Each rod of a football table slides and turns through a side panel 25 mm thick, and this piece is the outer half of its bearing. From inside, a flanged sleeve sits in a 28.2 mm hole, keyed by two ribs in notches that run right through the panel and reach 16.75 mm from the hole's axis; the sleeve is tapped M24 x 1.5 and its mouth is 4 mm below the panel's outer face. This piece must clamp the panel against that flange and hold a plastic liner, 18.08 mm across and 20 mm long, in which the 14 mm tube runs. With the handle fully drawn, 200 N on it rocks the bearing with 81 Nm. Players' hands come close, and 16,000 are needed a year.

A gland nut does both jobs. It is turned from 38 mm hexagon bar in aluminium 6061-T6, so the flats for the spanner come with the stock. The hexagon is 9 mm thick and covers the hole and its notches with a rim of about 5 mm, down to 2.25 mm where a flat crosses a notch, which clamps the panel and resists the rocking.

The threaded neck is 12 mm long. The first 4 mm cross the gap to the sleeve, and 8 mm enter its thread, including a 1 mm lead-in.

The liner is pressed into an 18 mm bore from the inner end. The bore is 20 mm deep in a nut 21 mm long, so a 1 mm lip remains in front and the liner cannot be pulled out with the tube. The lip's 15.5 mm opening stays clear of the tube. The outer corners are bevelled for hands, and tumbling takes off the burrs.

The part in FreeCAD (millimetres):

```python
"""Bearing nut. The outer half: a gland nut, whose closed hexagon stands on the side at z = 0."""

from math import cos, radians, sin, tan
import FreeCAD as App
import Part
from FreeCAD import Vector

CHAMFER = 1
NUT_AF, NUT_T, NUT_FACE, NUT_MOUTH = 38, 9, 37, 15.5
NUT_D = 24
NUT_L = 12
LINER_D = 18
LINER_L = 20
NUT_CORNERS = NUT_AF / cos(radians(30))

# 30 degree cone that bevels the corners of the hexagon
bevel = Part.makeCone(NUT_FACE / 2 + NUT_T / tan(radians(30)), NUT_FACE / 2, NUT_T)

shank = Part.makeCylinder(NUT_D / 2, NUT_L, Vector(0, 0, -NUT_L))
rim = [e for e in shank.Edges if e.CenterOfMass.z < -NUT_L + CHAMFER / 2]
shank = shank.makeChamfer(CHAMFER, rim)

corners = [
    Vector(NUT_CORNERS / 2 * cos(radians(a)), NUT_CORNERS / 2 * sin(radians(a)), 0)
    for a in range(0, 360, 60)
]
hexagon = Part.Face(Part.makePolygon(corners + corners[:1]))

nut = hexagon.extrude(Vector(0, 0, NUT_T)).common(bevel).fuse(shank)
nut = nut.cut(Part.makeCylinder(NUT_MOUTH / 2, NUT_L + NUT_T + 1, Vector(0, 0, -NUT_L)))
nut = nut.cut(Part.makeCylinder(LINER_D / 2, LINER_L, Vector(0, 0, -NUT_L)))

result = nut.removeSplitter()
Part.show(result)
```
